A small underwater vehicle needs lift high up at each corner of its deck. Design the float that sits there, against the inner face of a side plate.

- Lift: at least 200 g in fresh water, down to 150 m.
- Fixing: two M5 threads, 10 mm deep, in the deck, 38 and 78 mm from the side plate and in one line square to it.
- Hand slot: the side plate has a carrying slot 15 mm high, with its middle 42 to 45 mm above the deck. Fingers need 20 mm of room behind it, along the whole float.
- Room: a buoyancy tube ends 31 mm to one side of the screw line. On the other side the deck ends at 25 mm, and 10 mm of overhang is allowed. Inboard, stay within 100 mm of the plate; upward, within 60 mm of the deck.
- The same part must fit all four corners.
- Quantity: 240 a year.

Lift and depth decide the material: rigid closed-cell foam of 160 kg/m³, routed from slab. A block of 60 x 96 x 57 mm fills the room. After its cuts about 280 cm³ remain, which lift 280 x 0.84 = 235 g.

For the fingers, a step 22 mm wide and 24 mm deep runs along the plate side. Its floor is 33 mm above the deck, just under the slot's lower edge at 34.5 mm.

The screws sit in 16 mm counterbores, on a seat 30 mm above the deck. With a 1 mm washer, an M5 x 40 screw then reaches 9 mm into its thread. The counterbore takes a 15 mm washer, which spreads the clamping load on soft foam.

The block is symmetrical about its screw line, so turning it round serves every corner. Upright corners have a 6 mm radius and top edges 4 mm, since sharp foam edges chip. The finger step is cut before the 4 mm rounding, which so takes in its upper edge, its two upright corners and the rim of its floor. Cut afterwards, the step would have sharp edges just where hands rub.

The part in FreeCAD (millimetres):

```python
"""Corner float.

X is measured from the screw line, Y from the vehicle's middle (the side plate's inner face is at 160), Z up from the deck.
"""

import FreeCAD as App
import Part
from FreeCAD import Vector

CLEAR = {2: 2.4, 3: 3.4, 3.5: 4, 4: 4.5, 5: 5.5, 6: 6.6, 8: 8.5, 10: 10.5}
HALF_W = 160  # to the side plates' inner faces
BAY_Y = 64
FOAM_H, FOAM_R, FOAM_EDGE_R = 57, 6, 4
BLOCK_L = 60
BLOCK_SCREW_Y = (82, 122)
FINGER_W = 22
FINGER_DEPTH = 24
FOAM_CBORE, FOAM_SEAT = 16, 30

BLOCK_FINGER_ROOM = [(-BLOCK_L / 2 - FINGER_W, BLOCK_L / 2 + FINGER_W)]
inner = BAY_Y
finger_rooms = BLOCK_FINGER_ROOM
screws = [(0, y) for y in BLOCK_SCREW_Y]

block = Part.makeBox(BLOCK_L, HALF_W - inner, FOAM_H, Vector(-BLOCK_L / 2, inner, 0))
corners = [e for e in block.Edges if e.BoundBox.ZLength > FOAM_H / 2]
block = block.makeFillet(FOAM_R, corners)

step_y = HALF_W - FINGER_W
step_z = FOAM_H - FINGER_DEPTH
for x0, x1 in finger_rooms:
    block = block.cut(Part.makeBox(x1 - x0, 2 * FINGER_W, FINGER_DEPTH, Vector(x0, step_y, step_z)))

edges = []
for e in block.Edges:
    c = e.CenterOfMass
    inside_corner = abs(c.z - step_z) < 0.01 and abs(c.y - step_y) < 0.01
    if c.z > step_z - 0.01 and not inside_corner:
        edges.append(e)
block = block.makeFillet(FOAM_EDGE_R, edges)  # all but the step's inside corner

for x, y in screws:
    block = block.cut(Part.makeCylinder(CLEAR[5] / 2, FOAM_H + 2, Vector(x, y, -1)))
    block = block.cut(Part.makeCylinder(FOAM_CBORE / 2, FOAM_H - FOAM_SEAT + 1, Vector(x, y, FOAM_SEAT)))

result = block
Part.show(result)
```
